- Joins a toy biplane's upper wing and both motor holders to its foam fuselage. Datum: nose x = 0, centre plane y = 0, belly z = 0; mm.
- Wing: 1 mm foam, 8° dihedral, 10.3° sweep. Top of leading edge at x 44.5, z 49.5. Section square to that edge: 1.5 flat rising 20°, 37° bend of radius 45, 26 flat.
- Two pegs come from above at x 52.4 and 77.6: shank 1.8, reaching 2.4 below the wing's underside. The trailing edge must be held too.
- Cabin top: 8 wide, can be cut to suit.
- Holder sockets: 3.0 along x, 2.2 high, 3 across, centred at x 93.8, y ±33.9, roof 0.6 under the wing. Each needs an inboard stop.
- Two 0.5 mm leads run out to each motor.
- Motors: middle of the front face, which looks aft, at x 112.3, y ±35.3, z 42.
- Crash: each drive, 1.8 g, stops from 5.2 m/s (24 mJ).
- 100,000 a year.

The crash decides the material. At an arm's root, 5 N × 32 mm on 2.7 mm of height and 2.8 mm of width gives 45 MPa in bending. PA6 springs back from that; ABS would be at its limit. At a modulus of 1,600 MPa the arm bends about 7 mm and stores 18 mJ. The rest of the 24 mJ must go into the glued wing, which needs a test.

A 0.7 mm deck follows the wing's underside. Four cheeks, 8 mm apart, centre it on the cabin. Blind 2 mm holes in two bosses take the pegs, and their floors set the pegs' height.

The arms slope away from the wing toward their ends, without a step, to enter the sockets at 2.8 x 2.0 mm. A rib stops each holder. Two slotted lugs behind each arm hold the leads.

A hook leaves 0.8 mm for the trailing edge and so grips the foam. The window under it lets the mould's core form it without a slide.

The model, in build123d:

```python
"""Saddle."""

from functools import cache
from math import asin, atan2, cos, degrees, radians, sin, tan
from build123d import *

SHEET = 1
SWEEP, DIHEDRAL = 10.3, 8
ENTRY = 20  # slope of the section at the leading edge
NOSE_FLAT, CAMBER_R, CAMBER_BEND, REAR_FLAT = 1.5, 45, 37, 26  # a flat, one bend, and the flat that ends at the trailing edge
UPPER_ROOT = (44.5, 0, 49.5)
WIDTH = 8
GLUE = 0.05
WALL, DRAFT, LEAD_IN = 0.7, 0.5, 0.3
DECK_FRONT, DECK_WIDTH = 49, 5.4
PEG_X = (52.4, 77.6)
PEG_HOLE = 2
BOSS_D, BOSS_DEPTH = 3.6, 2.4  # the hole is as deep, and its floor stops the peg
CHEEK_X, CHEEK_LENGTH, CHEEK_DEPTH, CHEEK_WALL = (58, 85), 3, 2.2, 0.8  # they grip the frame clear of the bosses' notches
ARM_X, ARM_WIDTH, ARM_DEPTH = 93.8, 2.8, 2.7
ARM_RAMP = 14  # between here and the stop the arm's top falls away from the wing, without a step, to pass through the holder
LUG_Y, LUG_WIDTH, LUG_SLOT, LUG_DEPTH = 9, 1.5, 1.3, 0.8  # lugs behind each arm hold the leads
LUG_GAP = 3.5  # between the outer lug and the holder, where the leads turn down to the motor
STOP_WIDTH = 1.5  # a rib on each arm stops the holder
RAIL_WIDTH, RAIL_END = 6, 1.4  # over both rails under the hook, and their depth at its heel
HOOK_WIDTH, HOOK_LENGTH, HOOK_WALL, HOOK_R = 3.6, 4, 0.9, 0.6
WINDOW_ROOM = 0.1  # round the hook, where the mould's core passes between the rails
PINCH = 0.2  # the hook squeezes the sheet by this much
MOTOR_AT = (112.3, 35.3, 42)  # middle of the right motor's front face
HOLDER_WALL, SOCKET_PLAY = 0.6, 0.1  # the play is on each side of the arm's end
CLIP_WIDTH = 3
SPANWISE = Vector(tan(radians(SWEEP)), 1, tan(radians(DIHEDRAL))).normalized()
CHORDWISE = (Vector(1, 0, 0) - SPANWISE * SPANWISE.X).normalized()
SECTION = Plane(origin=(0, 0, 0), x_dir=CHORDWISE, z_dir=-SPANWISE)
EXIT = CAMBER_BEND - ENTRY
REAR_NORMAL = SECTION.y_dir * cos(radians(EXIT)) + CHORDWISE * sin(radians(EXIT))
HOLDER_TILT = degrees(atan2(-REAR_NORMAL.Y, REAR_NORMAL.Z))
REAR_SLOPE = degrees(asin(REAR_NORMAL.X))
SKY = 60  # above the cabin top


def heading(slope):
    return Vector(cos(radians(slope)), sin(radians(slope)))


def camber_points(depth=0.0):
    """The section, depth below the upper face: leading edge, start, middle and end of the bend, trailing edge."""
    nose = heading(ENTRY - 90) * depth
    centre = heading(ENTRY) * NOSE_FLAT + heading(ENTRY - 90) * CAMBER_R
    bend = [centre + heading(ENTRY + 90 - CAMBER_BEND * part) * (CAMBER_R - depth) for part in (0, 0.5, 1)]
    return [nose, *bend, bend[-1] + heading(-EXIT) * REAR_FLAT]


def wing_points(root, depth, y=0.0):
    """The same points as (x, z), where the plane at y cuts a right panel."""
    points = [SECTION.from_local_coords(p) for p in camber_points(depth)]
    points = [Vector(root) + p + SPANWISE * ((y - p.Y) / SPANWISE.Y) for p in points]
    return [Vector(p.X, p.Z) for p in points]


def camber_line(p):
    """Flat, arc and flat through the five points of a section."""
    with BuildLine(mode=Mode.PRIVATE) as line:
        Line(p[0], p[1])
        ThreePointArc(p[1], p[2], p[3])
        Line(p[3], p[4])
    return line.edges()


def band(top, bottom):
    """The face between two sections."""
    return Face(Wire([*camber_line(top), *camber_line(bottom), Edge.make_line(top[0], bottom[0]), Edge.make_line(top[-1], bottom[-1])]))


def wing_z(x, depth, root=UPPER_ROOT):
    """Height of a wing in the centre plane, depth below its upper face."""
    plumb = Edge.make_line((x, -SKY), (x, SKY))
    return Wire(camber_line(wing_points(root, depth))).closest_points(plumb)[0].Y


@cache
def wing_layer(top, bottom, reach, root=UPPER_ROOT):
    """What lies between two depths below a wing's upper face, on both sides, out to reach."""
    with BuildPart(mode=Mode.PRIVATE) as layer:
        section = Pos(Vector(root) - SPANWISE * 20) * (SECTION * band(camber_points(top), camber_points(bottom)))
        extrude(section, amount=reach + 40, dir=SPANWISE)
        split(bisect_by=Plane.XZ, keep=Keep.BOTTOM)
        mirror(about=Plane.XZ)
    return layer.part


HOOK_ROOT = wing_points(UPPER_ROOT, 0, HOOK_WIDTH / 2)[-1].X + GLUE  # the hook's post stands behind the trailing edge
HOOK_TIP, HOOK_HEEL = HOOK_ROOT - HOOK_LENGTH, HOOK_ROOT + HOOK_WALL


def rear_z(x, y=0.0):
    """Height of the upper wing's underside on the flat before its trailing edge."""
    edge = wing_points(UPPER_ROOT, SHEET)[-1]
    return edge.Y + (edge.X - x) * tan(radians(REAR_SLOPE)) + y * tan(radians(HOLDER_TILT))


def clip_place(side):
    """At the middle of the motor's front face, leaning to stand square under the wing."""
    return Pos(MOTOR_AT[0], side * MOTOR_AT[1], MOTOR_AT[2]) * Rot(side * HOLDER_TILT, 0, 0)


@cache
def trailing_edge():
    """(x, z) of the upper wing's trailing edge, on its underside, from the motor's front face in the holder's middle plane."""
    edge = Axis(Vector(UPPER_ROOT) + SECTION.from_local_coords(camber_points(SHEET)[-1]), SPANWISE)
    frame = Plane(clip_place(1))
    point = frame.to_local_coords(Plane(frame.origin, z_dir=frame.y_dir).intersect(edge))
    return Vector(point.X, point.Z)


def clip_y(depth):
    """Where the right holder's middle plane crosses the arm, depth under the wing."""
    height = trailing_edge().Y + (MOTOR_AT[0] + trailing_edge().X - ARM_X) * tan(radians(REAR_SLOPE)) - depth
    return MOTOR_AT[1] - height * sin(radians(HOLDER_TILT))


TONGUE_TOP = HOLDER_WALL + SOCKET_PLAY  # under the wing
ARM_SHOULDER = clip_y(0) - CLIP_WIDTH / 2
ARM_STOP = (ARM_SHOULDER - STOP_WIDTH, ARM_SHOULDER)
LUGS = (LUG_Y, ARM_SHOULDER - LUG_GAP - LUG_WIDTH)  # their inner faces


def arm_section(y, front, rear, top, bottom):
    """A face across the right arm at y, between two depths under the wing."""
    corners = (front, bottom), (rear, bottom), (rear, top), (front, top)
    return Face(Wire.make_polygon([(x, y, rear_z(x, y) - depth) for x, depth in corners]))


@cache
def make_saddle():
    """It straddles the cabin top, sets the dihedral, takes the pegs, hooks the trailing edge and carries both motor holders.

    The arms are tough nylon and have no step. One alone springs back from 5 N on its motor, or from a drive's whole blow at 4.5 m/s (18 mJ);
    the wing, glued to arm and holder, takes a share besides.
    """
    reach = clip_y(TONGUE_TOP) + CLIP_WIDTH / 2
    cheek_y, over = (WIDTH + CHEEK_WALL) / 2, 2  # features start this far above the wing's underside, which trims them
    with BuildPart() as saddle:
        with BuildSketch(Plane.XZ):  # deck
            bottom = wing_points(UPPER_ROOT, SHEET + WALL)
            add(band([p + Vector(0, WALL + over) for p in bottom], bottom))
        extrude(amount=cheek_y, both=True)
        with BuildSketch():
            with Locations((DECK_FRONT, 0)):
                Rectangle(ARM_X - DECK_FRONT, DECK_WIDTH, align=(Align.MIN, Align.CENTER))
            with Locations(*[(x, 0) for x in CHEEK_X]):
                Rectangle(CHEEK_LENGTH - 0.2, 2 * cheek_y)
        extrude(amount=SKY, mode=Mode.INTERSECT)
        for x in PEG_X:  # bosses
            with BuildSketch(Plane.XY.offset(wing_z(x, SHEET) + over)), Locations((x, 0)):
                Circle(BOSS_D / 2)
            extrude(amount=-(over + WALL + BOSS_DEPTH), taper=DRAFT)
        for x in CHEEK_X:
            with BuildPart() as cheeks:
                with BuildSketch(Plane.XY.offset(wing_z(x, SHEET) + over)), Locations((x, cheek_y), (x, -cheek_y)):
                    Rectangle(CHEEK_LENGTH, CHEEK_WALL)
                extrude(amount=-(over + WALL + CHEEK_DEPTH), taper=DRAFT)
                chamfer(cheeks.edges().group_by(Axis.Z)[0].filter_by(lambda edge: abs(edge.center().Y) < cheek_y - CHEEK_WALL / 4), LEAD_IN)

        # arms, each with a lead-in at its end, a stop for the holder and two slotted lugs
        front, rear = ARM_X - ARM_WIDTH / 2, ARM_X + ARM_WIDTH / 2
        stations = [(0, -over, 0), (ARM_RAMP, -TONGUE_TOP, 0), (ARM_STOP[0], TONGUE_TOP, 0), (reach - LEAD_IN, TONGUE_TOP, 0), (reach, TONGUE_TOP, LEAD_IN)]
        with BuildPart() as arms:
            loft([arm_section(y, front + less, rear - less, top + less, ARM_DEPTH - less) for y, top, less in stations], ruled=True)
            loft([arm_section(at, ARM_X, rear, -over, ARM_DEPTH / 2) for at in ARM_STOP], ruled=True)
            for y in LUGS:
                ends = (y, y + LUG_WIDTH)
                loft([arm_section(at, ARM_X, rear + LUG_SLOT + WALL, -over, LUG_DEPTH + WALL) for at in ends], ruled=True)
                loft([arm_section(at, rear, rear + LUG_SLOT, -2 * over, LUG_DEPTH) for at in ends], ruled=True, mode=Mode.SUBTRACT)
            mirror(about=Plane.XZ)

        # two rails carry the hook, with a window under it
        with BuildSketch(Plane.XZ):
            Polygon((ARM_X, rear_z(ARM_X) - ARM_DEPTH), (rear, rear_z(rear) - ARM_DEPTH), (HOOK_HEEL, rear_z(HOOK_HEEL) - RAIL_END),
                    (HOOK_HEEL, rear_z(HOOK_HEEL, RAIL_WIDTH / 2)), (ARM_X, rear_z(ARM_X, RAIL_WIDTH / 2)), align=None)
        extrude(amount=RAIL_WIDTH / 2, both=True)
        with Locations((HOOK_ROOT, 0, 0)):
            Box(HOOK_LENGTH + 2 * WINDOW_ROOM, HOOK_WIDTH + 2 * WINDOW_ROOM, SKY, align=(Align.MAX, Align.CENTER, Align.MIN), mode=Mode.SUBTRACT)
        add(wing_layer(-2 * over, SHEET, reach), mode=Mode.SUBTRACT)
        grip = lambda x: rear_z(x, HOOK_WIDTH / 2) + (SHEET - PINCH) / cos(radians(REAR_SLOPE))
        with BuildSketch(Plane.XZ) as hook:
            foot = rear_z(HOOK_ROOT) - HOOK_WALL / 2
            Polygon((HOOK_ROOT, foot), (HOOK_HEEL, foot), (HOOK_HEEL, grip(HOOK_HEEL) + HOOK_WALL), (HOOK_TIP, grip(HOOK_TIP) + HOOK_WALL),
                    (HOOK_TIP, grip(HOOK_TIP)), (HOOK_ROOT, grip(HOOK_ROOT)), align=None)
            fillet(hook.vertices().group_by(Axis.X)[-1].sort_by(Axis.Y)[-1], HOOK_R)
            chamfer(hook.vertices().group_by(Axis.X)[0].sort_by(Axis.Y)[0], LEAD_IN)  # the wing is tucked in from the front
        extrude(amount=HOOK_WIDTH / 2, both=True)

        for x in PEG_X:
            with Locations((x, 0, wing_z(x, SHEET))):
                Hole(PEG_HOLE / 2, BOSS_DEPTH)
                Cone(PEG_HOLE / 2, PEG_HOLE / 2 + 2 * LEAD_IN, 2 * WALL, mode=Mode.SUBTRACT)
    return saddle.part


result = make_saddle()
```
